A hand knob turns an M5 bolt, whose hexagon head sits in a pocket at the knob's centre. The front of the knob needs a closure that hides the bolt and keeps its head from backing out of the pocket when the clamp is undone.
- Datum: the floor of a round recess in the knob's face, z outward, mm.
- The recess is 32.5 across at its floor, widens by 1° a side, and is 4 deep.
- The hexagon pocket, 8 across flats, opens in the middle of that floor. The bolt head's top lies at z −3.5.
- The knob is of glass-filled polyamide, and black.
- A palm rests on the front, so nothing sharp there, and no gaps that collect spilled buffer.
- It never has to come off. One per instrument, 2,500 a year.

The closure is a shallow dome with a peg inside. It is moulded in the knob's own PA6-GF30, so colour and surface match, and glued in for good.

The skirt is 32.4 mm across at its foot, a close fit in the recess. The dome rises to z 7.6, which is 3.6 mm above the knob's face, and gives the palm a rounded surface. Its wall is about 2 mm at the crown.

A peg 2.6 mm across at its end hangs from the dome's centre down to z −3.5, where it meets the bolt's head. With the peg there the head can't leave the hexagon, so the knob still turns the bolt when the clamp is slack. The peg tapers, to release from the mould.

One side of the rim has a flat, 0.6 mm deep. The mould's gate sits on it, so the gate's stub doesn't hold the cap off the recess wall. Glue fills the slit that this leaves.

The rest of the rim isn't tight either. The recess widens outward and the skirt narrows, so the gap grows from 0.06 mm at the foot to 0.4 mm at the knob's face, and left open this groove would collect buffer. The glue is therefore a black two-part epoxy, as superglue doesn't harden reliably in gaps this wide. It is run in all round the rim once the cap is seated, fills groove and slit, and is wiped level with the knob's face. That takes about 0.08 ml, and the knob lies face up until the epoxy has set.

CAD program (build123d, mm):

```python
"""Knob cap."""

from build123d import *

CUT = Mode.SUBTRACT
KNOB_HUB = 9
KNOB_RIM = 6.5
KNOB_CAP_D = 32.5
KNOB_DOME = 3.6
CAP_RING = 1.5
KNOB_FLOOR, KNOB_WEB, BOLT_HEAD = 4.5, 2.5, 3.5
CAP_FLAT = 0.6  # leaves room for the cap's gate; epoxy fills it, and the groove round the rim, up to the knob's face


def panel(xs, ys, radius=0, plane=Plane.XY):
    """A rectangle between two x and two y."""
    with BuildSketch(plane) as sketch:
        with Locations((sum(xs) / 2, sum(ys) / 2)):
            size = abs(xs[1] - xs[0]), abs(ys[1] - ys[0])
            RectangleRounded(*size, radius) if radius else Rectangle(*size)
    return sketch.sketch


def disc(at, diameter, z=0):
    with BuildSketch(Plane.XY.offset(z)) as sketch:
        with Locations(at):
            Circle(diameter / 2)
    return sketch.sketch


def about(middle, size):
    return middle - size / 2, middle + size / 2


skirt, radius = KNOB_RIM - KNOB_WEB, KNOB_CAP_D / 2
with BuildPart() as cap:
    with BuildSketch(Plane.XZ):
        with BuildLine():
            crown = TangentArc((0, skirt + KNOB_DOME), (radius - CAP_RING - 0.2, skirt + 0.9), tangent=(1, 0))
            inside = TangentArc((0, skirt + KNOB_DOME - 2), (radius - 2.1, skirt - 1.2), tangent=(1, 0))
            Polyline(crown @ 1, (radius - CAP_RING, skirt + 0.3), (radius - 0.4, skirt + 0.3), (radius - 0.16, skirt - 0.8), (radius - 0.06, 0), (radius - 2, 0), inside @ 1)
            Line(inside @ 0, crown @ 0)
        make_face()
    revolve()
    extrude(panel((radius - CAP_FLAT, radius + 1), about(0, radius)), skirt + 1, taper=-1, mode=CUT)
    head = KNOB_FLOOR + BOLT_HEAD - KNOB_HUB - KNOB_WEB  # a peg keeps the bolt's head in its pocket
    extrude(disc((0, 0), 2.6, head), skirt + KNOB_DOME - 1 - head, taper=-1)

result = cap.part
```
